Design the piece that holds up the front end of our field robot's central spine. We need four a year.

Take the centre of the front cross rail's top face as datum. That rail is 25 mm wide and runs across the robot. The spine, also 25 mm wide, runs fore and aft. Its underside is 50 mm above the datum and its front end is 15 mm behind it.

Two corner brackets grip the cross rail's front and rear faces. Each needs an M6 fixing in your underside, 25 mm from the datum, one ahead and one behind. A flat plate on the left ties you to the spine. It needs M6 fixings 37.5 mm up, at 20 mm ahead and at 30 and 55 mm behind.

The worst static load is 160 N downward, doubled by bumps. The robot works outdoors in dry, dusty weather.

The part must fill a 50 mm height and offer M6 fixings below and on one side. A two-cell T-slot profile, 25 × 50 mm, does both with no machining beyond two saw cuts. It is 6063-T6, like common framing profile.

The lower slot takes the bracket screws. The upper side slot lies 37.5 mm above the cross rail, exactly where the plate needs it. Slots also let the spine be shifted fore and aft before tightening.

The length is 105 mm: 35 mm ahead of the cross rail's centre and 70 mm behind. That leaves 10 mm beyond the front bracket's screw and 15 mm beyond the last plate screw, so the slot nuts sit fully inside the profile.

Strength does not set the section. Even 320 N on a 25 mm wide profile is small; the height and the slots decide it. The ends carry nothing and stay untapped.

The part in FreeCAD (millimetres):

```python
"""Riser. z runs backward from its front end and y points down; the centre of the cross rail's top face lies at (0, 25, 35)."""

import FreeCAD as App
import Part
from FreeCAD import Vector

Z = Vector(0, 0, 1)
BAR = 25
HALF = BAR / 2
BAR_CORNER, BAR_CORE = 1.5, 5
SLOT, SLOT_LIP, SLOT_ROOM, SLOT_DEPTH, SLOT_FLOOR = 6.5, 2.2, 14.4, 8, 6
RISER_L = 105


def both_halves(half):
    return half + [(r, -a) for r, a in reversed(half)]


def prism(contour, length):
    points = [Vector(x, y, 0) for x, y in contour]
    return Part.Face(Part.makePolygon(points + points[:1])).extrude(Z * length)


def profile_bar(length, cells=1):
    """T-slot profile, one or two cells high."""
    lip, floor = HALF - SLOT_LIP, HALF - SLOT_DEPTH
    slot = prism(both_halves([(HALF, SLOT / 2), (lip, SLOT / 2), (lip, SLOT_ROOM / 2), (floor + (SLOT_ROOM - SLOT_FLOOR) / 2, SLOT_ROOM / 2), (floor, SLOT_FLOOR / 2)]), length)
    middles = [(k - (cells - 1) / 2) * BAR for k in range(cells)]

    outside = Part.makeBox(BAR, BAR * cells, length, Vector(-HALF, -HALF * cells, 0))
    corners = [e for e in outside.Edges if e.BoundBox.ZLength > length / 2]
    outside = outside.makeFillet(BAR_CORNER, corners)

    places = [(y, a) for y in middles for a in (0, 180)] + [(middles[-1], 90), (middles[0], -90)]
    hollows = [slot.rotated(Vector(0, 0, 0), Z, a).translated(Vector(0, y, 0)) for y, a in places]
    hollows += [Part.makeCylinder(BAR_CORE / 2, length, Vector(0, y, 0)) for y in middles]
    if cells > 1:
        hollows.append(prism(both_halves([(10.3, 3.2), (7.8, 3.2), (3, 8), (-3, 8), (-7.8, 3.2), (-10.3, 3.2)]), length))
    return outside.cut(hollows)


length = RISER_L
cells = 2

result = profile_bar(length, cells)
Part.show(result)
```
